Dust must not blow out sideways from under the brush chamber of a pavement sweeper. On each side the chamber's steel plate ends 45 mm above the ground, and this piece closes the gap below it. Heights are from the ground, lengths from the middle of the chamber.

The chamber's front and rear curtains end 151 mm ahead and 162 mm behind. Their side edges lie 7 mm inside the plate's outer face, and the front one swings up between the two plates. The plate has M5 threads at a height of 53 mm, 66 and 146 mm to each side of the middle, and a steel strap will press the piece against its outer face. From 65 mm upward a moving arm passes close to the plate.

Stones, paving edges and steps up to 25 mm strike it at 6 km/h, and it must come back each time. An edge can pull on it with 100 N. The gap to the ground should be under 5 mm. 200 a year.

Something that is hit by steps and must come back has to bend, so this is a strip of 4 mm rubber sheet. It hangs 43 mm free below the plate, enough to fold over a 25 mm step, and ends 2 mm above the ground. That keeps the gap small without dragging on flat paving.

The strip is 330 mm long, so it reaches 14 mm past the front curtain and 3 mm past the rear one, and covers the corners from the side. They aren't tight: below the plate a slot 7 mm wide stays open to front or rear, between each curtain's side edge and the strip. A flat strip outside the plate can't close it. A rear curtain that is wider below the plates could; a wider front one would catch on them as it swings.

The strip is 61 mm high. Its upper edge, at 63 mm, stays below the moving arm and leaves 7 mm of rubber above the screw holes.

Four 5.5 mm holes match the threads. The outline is flat with 3 mm corners and is laser-cut, which needs no tool. The strip is the same from both faces, so it fits either side of the machine.

CAD program (FreeCAD, mm):

```python
"""Side skirt, drawn lying flat: x runs along the machine from the middle of the chamber, y is the height above the ground, z the thickness."""

import FreeCAD as App
import Part
from FreeCAD import Vector

RUBBER = 4
SKIRT_Z = 2
SIDE_SKIRT = (330, 61)
SIDE_HOLES = (-146, -66, 66, 146)
SIDE_HOLE_Z = 53
length = SIDE_SKIRT[0]
bottom = SKIRT_Z
height = SIDE_SKIRT[1]
thickness = RUBBER
xs = SIDE_HOLES
hole_z = SIDE_HOLE_Z

piece = Part.makeBox(length, height, thickness, Vector(-length / 2, bottom, 0))
corners = [e for e in piece.Edges if abs(e.CenterOfMass.z - thickness / 2) < 0.01]
piece = piece.makeFillet(3, corners)
holes = [Part.makeCylinder(2.75, thickness + 2, Vector(x, hole_z, -1)) for x in xs]
piece = piece.cut(holes)

result = piece
Part.show(result)
```
